The weapon motor of a combat robot rides on a sliding cradle, which is moved to tension a belt. Four M8 bolts carry the cradle, and this piece anchors one of them to the frame.

- It is welded to the flat face of a 25.4 mm square cross rail of S235 with a 1.2 mm wall. The lug's rear face is 0.7 mm ahead of the rail's rear side.
- The bolt runs fore and aft, with its axis 13.6 mm from that face.
- Taking the bolt head's seat as datum, the cradle comes back to 15.5 mm ahead of it, and a 6.8 mm nut must still fit between.
- The bolt must stay put while the cradle's nuts are turned.
- In a 20 g ram the bolt pulls or pushes with up to 550 N along its axis.
- Bolt positions must suit a cradle whose own holes shift a little in welding.
- Four are needed a year.

The bolt has to be held without a second nut, so the lug itself carries the thread. The cradle's closest position leaves 15.5 − 6.8 = 8.7 mm for it. Plate of 7.94 mm fits and gives nearly one diameter of M8 thread.

The blank is laser-cut from S235, 24 mm wide and 26 mm tall. Its straight edge is welded to the rail, 13.6 mm from the hole. The two free corners have an 8 mm radius.

A load of 550 N on that 13.6 mm lever gives 7.5 N m at the weld. The section there is 24 × 7.94² / 6 = 252 mm³, so the stress in the lug is about 30 MPa.

The rail's 1.2 mm wall is the weaker part. Fully yielded, it resists 235 × 1.2² / 4 = 85 N mm per mm of fold. The lug would tip about its rear edge, and the wall would fold there, along the lug's front edge and at the rail's far side, through 1, 1.5 and 0.5 times the lug's angle. That takes 85 × 24 × 3 = 6.1 N m. The folds that fan out round the lug's two ends add about 4π × 85 × 7.94 = 8.5 N m. With both long edges welded, the wall thus holds about 14.6 N m, nearly twice the load.

The hole is drilled and tapped only when the lug is in the frame. Its place can then be taken from the finished cradle, so weld shrinkage doesn't make the bolts bind.

CAD program (CadQuery, mm):

```python
"""Cradle lug."""

import cadquery as cq

FRAME_H = 208
TUBE = 25.4
GAP_Z = FRAME_H / 2 - TUBE
CRADLE_STUD_Z = 65
EAR = (24, 26)
EAR_T = 7.94

(width, height), top = EAR, GAP_Z - CRADLE_STUD_Z

result = (
    cq.Workplane("XY")
    .center(0, top - height / 2)
    .rect(width, height)
    .extrude(EAR_T)
    .edges("|Z and <Y")
    .fillet(8)
    .faces(">Z")
    .workplane(origin=(0, 0, 0))
    .hole(8)
)
```
